Fill the space over an ROV's electronics hull with buoyancy, safe at 3.5 MPa. 100 a year.

Sizes are from the hull's axis and the rear face of the middle frame, aft positive:

- hull 128 mm in diameter
- middle frame: 8 mm thick, 148 mm ring, with side ears whose tops lie 10 mm below the axis; M4 socket screws at x = ±87 and ±101 enter these from above and must stay reachable
- bulkhead frame: front face at 74 mm, 148 mm ring with lugs out to 77.5 mm radius
- other floats end at −10 mm, begin at 82 mm, and lie below −20 mm
- shells: 112 mm inside half width, top 97 mm up; the upper one lifts straight off, and has hollow wings on its sides
- spine 30 mm wide, underside 80 mm up; a neck of the same width joins each frame's ring to it
- 5 mm leads run along (±86, +22)

This float bridges two frames, so it is an arch with a rim over each. It is 91 mm long, from −9.5 to 81.5 mm, and its underside lies 20 mm below the axis, on the float beneath.

The main bore is 129.5 mm. At the front it widens to 150 mm round the middle frame, at the rear to 157 mm, which clears the lugs. The step behind the front rim is glued to the frame's rear face. Slots 62 mm wide through the top of both rims pass the frames' necks.

The notch's floor lies 79.3 mm up, 0.7 mm under the spine: with no gap there, the sealing coat would hold the spine off the frames.

Over the ears the front rim is cut away, and a slot 23 mm wide on each side runs up to the top, so a long 3 mm key reaches both screws with the float in place. Bores of 12 mm pass the leads. Each lead crosses its slot right over the inner screw: pushed inward in its bore, it clears the bare key by 0.3 mm, but no thicker driver.

As far as 63 mm aft the sides stand upright and fill the roots of the wings; behind that the float keeps to the plain body. The shell still lifts off.

Closed-cell foam is milled from both ends, because each rim opens only toward its own end, and then sealed. It must be a subsea grade that its maker rates for lasting use at 3.5 MPa, about 350 m of water, or more: common closed-cell foams crush well below that, and the coat bears no pressure.

The model, in CadQuery:

```python
"""Middle float. It is glued to the middle frame, and its rims lie round this and the bulkhead frame. A key reaches the screws in the middle frame's ears from above.
x runs across, y aft and z up; the hull's axis lies at z = 151, and the middle frame's rear face at y = 114."""

import math
import cadquery as cq

BODY = [
    (-62, 63.5, 67, 211.5, 6.0, 2.2, 150),
    (-45, 67, 66.5, 218, 5.0, 2.15, 151),
    (-20, 79, 66, 228, 3.8, 2.1, 155),
    (5, 97, 66, 235.5, 3.1, 2.35, 160),
    (50, 111, 66, 245, 2.8, 2.7, 164),
    (120, 115, 66, 251, 2.55, 2.7, 165),
    (220, 115, 66, 252, 2.5, 2.6, 165),
    (300, 108, 67, 248, 2.35, 2.35, 161),
    (370, 95, 68, 241, 2.15, 2.15, 155),
    (432, 80.5, 69.5, 233, 2.0, 2.0, 151),
]
WALL = 2.5
TAIL_Y = 425
WING_TOP = 237.5
TOWER_TOP = 291
HULL_Z = 151
HULL_D = 128
LID_EAR_R = 71
PLATE_T = 8
RING_R = 74
FRAME_Y = {"middle": 106, "bulkhead": 188}  # front faces
SPINE_Z = 231
FLOAT_GAP = 0.7
STATIONS = {"middle": (176.5, 166, 145, 0, -35)}
COLLAR_Z = 58
MIDDLE_ARM = (28, 23)


def sin(degrees):
    return math.sin(math.radians(degrees))


def arm_height(station):
    """The height at which a thruster meets its arm. The middle arms hang under the middle frame's ears, and so set their height."""
    _, _, z, _, rise = STATIONS[station]
    return z + COLLAR_Z * sin(rise)


def body_row(y):
    """The body's sizes at y, on smooth curves through the rows."""
    rates = [[(v - u) / (b[0] - a[0]) for u, v in zip(a, b)] for a, b in zip(BODY, BODY[1:])]
    slopes = [rates[0], *([2 * p * q / (p + q) if p * q > 0 else 0 for p, q in zip(a, b)] for a, b in zip(rates, rates[1:])), rates[-1]]
    k = min(max(sum(row[0] <= y for row in BODY) - 1, 0), len(BODY) - 2)
    step = BODY[k + 1][0] - BODY[k][0]
    t = (y - BODY[k][0]) / step
    return [(1 + 2 * t) * (1 - t) ** 2 * a + t * (1 - t) ** 2 * step * p + t * t * (3 - 2 * t) * b + t * t * (t - 1) * step * q
            for a, b, p, q in zip(BODY[k], BODY[k + 1], slopes[k], slopes[k + 1])]


MIDDLE_EAR_T = 18
MIDDLE_EAR = arm_height("middle") + MIDDLE_ARM[1] / 2 - HULL_Z
FLOAT_BORE, FLOAT_CORNER, FLOAT_NOTCH, FLOAT_WAY, FLOAT_WAIST = HULL_D + 1.5, 10.5, (21, 31), 12, 131
FRONT_WAY = (86, 173)
WING_ROOF = WING_TOP - WALL - FLOAT_GAP
MOUTH_Z = 176
FLOAT_START, WING_END, FLOAT_END = 104.5, 177, 195.5
DRIVER_ROOM = (82.5, 105.5)


def room_x(y, z):
    """Half the width of the room for foam at a height."""
    _, half, low, high, above, under, widest = body_row(y)
    inset = WALL + FLOAT_GAP
    power, height = (above, high - widest) if z > widest else (under, widest - low)
    return (half - inset) * (1 - (abs(z - widest) / (height - inset)) ** power) ** (1 / power)


def float_prism(half, end):
    """Half a section (x, z) and its mirror image, extruded aft from the float's front."""
    return (
        cq.Workplane("XZ", origin=(0, FLOAT_START, 0))
        .polyline(half + [(-x, z) for x, z in reversed(half)])
        .close()
        .extrude(FLOAT_START - end)
    )


def float_room(left, right, low, high, start, end):
    """A box-shaped pocket."""
    return cq.Workplane().box(right - left, end - start, high - low, centered=False).translate((left, start, low))


def bore(x, z, diameter, start=0, end=TAIL_Y):
    """A cylinder along y."""
    return cq.Workplane("XZ", origin=(x, start, z)).circle(diameter / 2).extrude(start - end)


def flank(levels):
    return [(room_x(FLOAT_START, z), z) for z in levels]


def shoulder(drops):
    return [(x, z) for x, z in flank([top - drop for drop in drops]) if x > crown_x + 6]


foot_x, crown_x = FLOAT_NOTCH
top = body_row(FLOAT_START)[3] - WALL - FLOAT_GAP
crown = next(top - k / 2 for k in range(1, 40) if room_x(FLOAT_START, top - k / 2) > crown_x)
side = flank((FLOAT_WAIST, 142, 154, 165))
mouth_x = room_x(FLOAT_START, MOUTH_Z)
roof_x = room_x(FLOAT_START, WING_ROOF)

# In a wing's root its side stands upright, within the upper shell's mouth, so that the shell lifts straight off.
wing_half = (
    side
    + [(mouth_x, MOUTH_Z), (mouth_x, WING_ROOF), (roof_x, WING_ROOF)]
    + shoulder([(top - WING_ROOF) / 2])
    + [(crown_x, crown)]
)
body_half = side + flank((175, 184)) + shoulder((44, 36, 28, 21, 15, 10, 6)) + [(crown_x, crown)]


def wing_section(end):
    return (
        float_prism(wing_half, end)
        .edges("|Y")
        .filter(lambda e: abs(e.Center().z - WING_ROOF) < 0.01 and abs(abs(e.Center().x) - mouth_x) < 0.01)
        .fillet(2)
        .edges("|Y")
        .filter(lambda e: abs(e.Center().z - WING_ROOF) < 0.01 and abs(abs(e.Center().x) - roof_x) < 0.01)
        .fillet(FLOAT_CORNER)
    )


# Each step lies within the one before, so that a cutter reaches all from one end.
part = wing_section(WING_END).union(wing_section(FLOAT_END).intersect(float_prism(body_half, FLOAT_END)))

# A notch leaves a gap under the spine for the sealing coat.
notch = (
    float_prism([(foot_x, SPINE_Z - FLOAT_GAP), (crown_x, crown)], FLOAT_END)
    .edges("|Y")
    .edges("<Z")
    .fillet(FLOAT_CORNER)
)
part = part.cut(notch)

# Room for the hull, and a bore on each side
part = part.cut(bore(0, HULL_Z, FLOAT_BORE))
for x in (-FRONT_WAY[0], FRONT_WAY[0]):
    part = part.cut(bore(x, FRONT_WAY[1], FLOAT_WAY))

seat, floor = FRAME_Y["middle"] + PLATE_T, FRAME_Y["bulkhead"] - 0.5
for radius, start, end in ((RING_R + 1, 0, seat), (LID_EAR_R + 7.5, floor, TAIL_Y)):
    part = part.cut(bore(0, HULL_Z, 2 * radius, start, end))
    part = part.cut(float_room(-crown_x, crown_x, HULL_Z, TOWER_TOP, start, end))

part = part.cut(float_room(-180, 180, 0, HULL_Z + MIDDLE_EAR + MIDDLE_EAR_T + 6, 0, seat))
inner, outer = DRIVER_ROOM
for left, right in ((inner, outer), (-outer, -inner)):
    part = part.cut(float_room(left, right, 0, TOWER_TOP, 0, seat))

result = part
```
